A hollow axle joins a calendar's finger cap to the drum with the weekday or month, while another axle turns freely inside it. Positions are measured outwards from the middle of the calendar.

- Inside: a 4 mm steel shaft.
- Drum hub from 18.45 to 24.45 mm, with a D-shaped hole 5.98 mm across, its flat 2.59 mm from the axis.
- A fixed disc, whose face is at 18 mm, carries the felt ring that rubs on the drum's end; the axle mustn't touch the disc.
- The cap grips from 41.5 to 48.8 mm.
- A coil spring, 6.6 mm inside, surrounds the axle beyond the cap. Its outer end bears on a washer at 53.8 mm.
- A push of 100 N can drive that washer inwards. It must stop after 0.3 to 0.6 mm, on this axle.
- The shaft can press sideways on the outer mouth with 140 N.
- 6,000 a year.

Drawn brass tube, 6 mm outside, is close to finished as bought, and brass is a good bearing for the steel shaft. It is reamed to 4.1 mm right through.

The length of 34.5 mm runs from 18.9 to 53.4 mm. The inner end stays 0.9 mm short of the disc. The outer end stands 0.4 mm short of the washer and so becomes the stop for a pushed shaft.

Beyond the cap, 4.6 mm of tube stands free. With 140 N at its mouth the stress is about 39 MPa (644 N·mm over 16.6 mm³), low for brass. The spring has 0.3 mm of room around it.

A flat 0.4 mm deep and 6 mm long drives the drum; the wall under it is still 0.55 mm. A 0.3 mm chamfer leads the axle into the drum's hub. The knurl that the cap grips is drawn plain.

The model, in FreeCAD:

```python
"""Sleeve."""

import FreeCAD as App
import Part
from FreeCAD import Vector

DRUM_HUB_L = 6
SLEEVE_D, SLEEVE_L, SLEEVE_FLAT = 6, 34.5, 0.4  # drawn tube; its flat drives the word drum
BEARING_D, LEAD_IN = 4.1, 0.3


def axle(d, length, flat, flat_l):
    """A rod with a lead-in and a flat at the drum's end, z = 0."""
    rod = Part.makeCylinder(d / 2, length)
    end_edges = [e for e in rod.Edges if abs(e.CenterOfMass.z) < 1e-6]
    rod = rod.makeChamfer(LEAD_IN, end_edges)
    flat_cut = Part.makeBox(2 * flat, d, flat_l, Vector(d / 2 - flat, -d / 2, 0))
    return rod.cut(flat_cut)


sleeve = axle(SLEEVE_D, SLEEVE_L, SLEEVE_FLAT, DRUM_HUB_L).cut(
    Part.makeCylinder(BEARING_D / 2, SLEEVE_L + 2, Vector(0, 0, -1))
)

result = sleeve
Part.show(result)
```
